In a robot's scissor arm, this last link joins the hand to an elbow 38.5 mm away, and its swing must match that of a partner link so that the hand stays straight. Take the hand's pivot as datum: there a fixed 1.5 mm pin passes through a slot 5.7 mm high, and the partner pivots 9.6 mm away, 100° to 160° round from this link's own line as the arm moves, with 16 teeth of module 0.6, one of them centred on the partner's line. At the elbow a 2 mm pin is fixed in a neighbouring link 2.5 mm thick, which fills the other half of a 5.3 mm stack; the stretched arm with its 20 g load bends the elbow by about 20 N mm, and 35 links are needed a year for indoor use.

Matching swings call for gearing between the two links, so I put the teeth on the link itself. With 9.6 mm centres and module 0.6 this side also has 16 teeth. They stand half a pitch off the link's line, because the partner has a tooth there.

Only part of the gear ever meshes. The toothed sector runs from 55° to 205°, which leaves 45° to spare at each end, and the rest is a plain 7 mm boss. Boss and teeth use the full 5.3 mm of the stack, for a long bearing and wide teeth; the bar keeps to its half, from 0.15 to 2.65 mm off the middle plane.

Fine teeth decide the process: printed resin, with both pivots reamed. The holes are 1.6 and 2.1 mm, since both pins are fixed elsewhere and this link turns on them.

The bar is 7 mm wide. If it took all 20 N mm alone, the section through the elbow's hole, 4.9 × 2.5 mm, would see 4 MPa.

CAD program (CadQuery, mm):

```python
"""Rear short link."""

import math
import cadquery as cq

RUNNING_HOLE, SMALL_RUNNING_HOLE = 2.1, 1.6  # for pins of 2 and 1.5
BACKLASH = 0.08
CUT_TOOTH = (20, 1, 1.25, BACKLASH)  # pressure angle; addendum and dedendum in modules; thinning
SHORT_L = 38.5
LINK_W = 7
LINK_T = 2.5
LINK_GAP = 0.3
LINK_MODULE, LINK_TEETH = 0.6, 16  # sectors that keep the head straight
STACK = 2 * LINK_T + LINK_GAP


def polar(r, angle):
    return r * math.cos(math.radians(angle)), r * math.sin(math.radians(angle))


def flank(module, teeth, pitch, form=CUT_TOOTH):
    """(radius, half the tooth's angle) from root to tip of an involute."""
    angle, addendum, dedendum, thinning = form
    base, root, tip = pitch * math.cos(math.radians(angle)), pitch - dedendum * module, pitch + addendum * module

    def involute(r):
        a = math.acos(min(base / r, 1))
        return math.tan(a) - a

    def half(r):
        return math.degrees(math.pi / 2 / teeth - thinning / 2 / pitch + involute(pitch) - involute(r))

    return [(r, half(r)) for r in (root, base, (base + tip) / 2, tip)]


def gear_outline(plane, module, teeth, phase=0):
    """A spur gear's outline, turned by a phase in teeth from a tooth on the x axis."""
    side = flank(module, teeth, module * teeth / 2)
    root, root_half = side[0]
    outline = plane.moveTo(*polar(root, 360 * (phase - 1) / teeth + root_half))
    for k in range(teeth):
        up, down = ([polar(r, 360 * (k + phase) / teeth + s * a) for r, a in side] for s in (-1, 1))
        outline = (
            outline.lineTo(*up[0])
            .lineTo(*up[1])
            .threePointArc(up[2], up[3])
            .lineTo(*down[3])
            .threePointArc(down[2], down[1])
            .lineTo(*down[0])
        )
    return outline.close()


phase = 0.5
elbow = RUNNING_HOLE

bottom = cq.Workplane("XY").workplane(offset=-STACK / 2)

gear = gear_outline(bottom, LINK_MODULE, LINK_TEETH, phase).extrude(STACK)
sector = (
    cq.Workplane("XY")
    .polyline([(0, 0), polar(9, 55), polar(9, 110), polar(9, 165), polar(9, 205)])
    .close()
    .extrude(STACK, both=True)
)
boss = cq.Workplane("XY").circle(LINK_W / 2).extrude(STACK / 2, both=True)
bar = (
    cq.Workplane("XY")
    .workplane(offset=LINK_GAP / 2)
    .center(SHORT_L / 2, 0)
    .slot2D(SHORT_L + LINK_W, LINK_W)
    .extrude(LINK_T)
)

result = (
    gear.intersect(sector)
    .union(boss)
    .union(bar)
    .faces(">Z")
    .workplane(origin=(0, 0, 0))
    .hole(SMALL_RUNNING_HOLE)
    .faces(">Z")
    .workplane(origin=(SHORT_L, 0, 0))
    .hole(elbow)
)
```
